A palletizing robot stands on a hollow square pedestal, and this is one of its four sides; we need 1,200 a year. Heights count from the floor. The side is welded at the bottom to a floor plate whose top is at 20 mm, and at the top to the edge of a flange 484 mm square and 20 mm thick, whose upper face is at 945 mm. Inside, an 8 mm rib is welded up the middle of the side, from the floor plate to 420 mm, and backs both bends. Floor anchors stand in rows 405 mm from the pedestal's centre, and their 37 mm washers and a spanner must have room outside the wall. In an emergency stop the robot puts up to 4.9 kN m of overturning moment into the top. Sway there shows up magnified at the end of a 1.9 m arm.

Stiffness matters more than strength here. A 500 mm square box of 8 mm plate has a section modulus of 2.5 million mm³, so 4.9 kN m gives about 2 MPa, and the column's bending moves the arm's end by under 0.1 mm.

A straight wall would land 155 mm inside the anchor rows and leave the floor plate to bend. Two bends of 26.6° flare the wall out between 340 and 120 mm height, so its foot stands 360 mm from the centre, 45 mm from the anchors. That still clears the washers.

S235 plate is laser-cut and bent on a brake, with an inside radius of 12 mm. The left edge stops one wall thickness short and the right edge covers the next wall's edge. All four sides are therefore the same blank, and each corner offers a seam to weld.

CAD program (FreeCAD, mm):

```python
"""Pedestal wall."""

import math

import FreeCAD as App
import Part
from FreeCAD import Vector

PED_W, PED_H, SKIRT_W, SKIRT_H, KNEE_H = 500, 970, 720, 120, 340
WALL_T = 8
WALL_BEND = 12
FLOOR_T = 20
TOP_SEAT = 23
TOP_SHIM = (13, 37, 2)
WALL_TOP = PED_H - TOP_SEAT - TOP_SHIM[2]  # level with the flange's upper face
FLARE = math.atan2((SKIRT_W - PED_W) / 2, KNEE_H - SKIRT_H)


def wall_zones():
    """Skirt, flare and column of a wall: the start and end (y, z) of each on the outer face, and its left and right edge at both."""
    outer, inner = (WALL_BEND + WALL_T) * math.tan(FLARE / 2), WALL_BEND * math.tan(FLARE / 2)
    foot = (-SKIRT_W / 2 + outer * math.sin(FLARE), SKIRT_H + outer * math.cos(FLARE))
    head = (-PED_W / 2 - inner * math.sin(FLARE), KNEE_H - inner * math.cos(FLARE))
    ends = [
        ((-SKIRT_W / 2, FLOOR_T), (-SKIRT_W / 2, SKIRT_H - outer), WALL_T),
        (foot, head, WALL_T / math.cos(FLARE)),
        ((-PED_W / 2, KNEE_H + inner), (-PED_W / 2, WALL_TOP), WALL_T),
    ]
    return [(a, b, (a[0] + lap, -a[0]), (b[0] + lap, -b[0])) for a, b, lap in ends]


def polygon_face(points):
    return Part.Face(Part.makePolygon(points + points[:1]))


def make_pedestal_wall():
    """Each wall laps the next at its right edge, so that all four are one blank."""
    solids = []
    for k, (a, b, low, high) in enumerate(wall_zones()):
        normal = Vector(0, a[1] - b[1], b[0] - a[0]).normalize()
        inward = normal * -WALL_T
        left, right = Vector(low[0], *a), Vector(low[1], *a)
        panel = polygon_face([left, right, Vector(high[1], *b), Vector(high[0], *b)])
        solids.append(panel.extrude(inward))
        if k:
            radius = -WALL_BEND - WALL_T if k == 1 else WALL_BEND
            section = polygon_face([left + inward, right + inward, right, left])
            center = Vector(0, *a) + normal * radius
            axis = Vector(1 if k == 1 else -1, 0, 0)
            solids.append(section.revolve(center, axis, math.degrees(FLARE)))
    return solids[0].multiFuse(solids[1:]).removeSplitter()


result = make_pedestal_wall()
Part.show(result)
```
